- A hoist's lifting belt bends over a roller; this is the axle that the roller turns on.
- Two steel side plates, 4 mm thick with 80 mm between them, hold it in 10 mm H7 bores.
- The roller runs on two drawn-cup needle bearings without inner rings, for a 10 mm shaft. Their middles are 31.7 mm either side of the middle between the plates.
- The belt runs 4 mm off that middle and turns by up to 19°. It pulls with 2 kN in use, and about 8.6 kN if the safety stop catches a fall.
- The axle and its roller go into one plate before the other plate closes over them. The axle must stay put.
- There are 6 mm free outside each plate.
- Greased once, for life. 120 a year.

Without inner rings the needles roll on the axle itself, so its surface decides the choice. I take 16MnCr5, case-hardened to 60 HRC and ground centreless to 9.99 mm. One plain diameter from end to end suits that grinding, and lets either end slide into its plate.

It is 94 mm long and stands 3 mm out of each plate. A groove 8 mm in diameter near each end takes an E-clip, 0.1 mm clear of the plate. The grooves are cut before hardening.

A belt that turns by 19° presses on the roller with a third of its pull: 0.65 kN in use and 2.8 kN in a stop. The nearer bearing takes 1.6 kN of that, 10.3 mm from the plate's middle. That is 1.6 kN x 10.3 mm / 98 mm³ = 168 MPa, which this steel carries easily.

The model, in build123d:

```python
"""Guide axle."""

from build123d import *

CLIP_GROOVE = {6: 0.75, 8: 1.05, 12: 1.35}  # DIN 6799: diameter and width
SIDE_T = 4
FRONT_Y = -44
REAR_Y = 36
SPAN = REAR_Y - FRONT_Y
GUIDE_AXLE_D = 10


def outline(*corners, plane=Plane.XY):
    """A face through corners (x, y) or (x, y, radius)."""
    with BuildSketch(plane) as sketch:
        with BuildLine():
            Polyline(*[corner[:2] for corner in corners], close=True)
        make_face()
        for x, y, radius in (corner for corner in corners if len(corner) == 3):
            fillet(sketch.vertices().sort_by_distance((x, y))[0], radius)
    return sketch.sketch


def half_section(*steps):
    """The half section of a turned piece through (diameter, z)."""
    return outline(*[(d / 2, z) for d, z in steps], plane=Plane.XZ)


GUIDE_RACE, GUIDE_CLIP, GUIDE_HALF = GUIDE_AXLE_D - 0.01, SPAN / 2 + SIDE_T + 0.1, SPAN / 2 + SIDE_T + 3
d = GUIDE_RACE
half = GUIDE_HALF
clip = GUIDE_CLIP
groove = 8

width = CLIP_GROOVE[groove]
end = [(d, clip), (groove, clip), (groove, clip + width), (d, clip + width), (d, half - 0.4), (d - 0.8, half), (0, half)]
with BuildPart() as axle:
    revolve(half_section(*[(a, -z) for a, z in reversed(end)], *end), Axis.Z)

result = axle.part
```
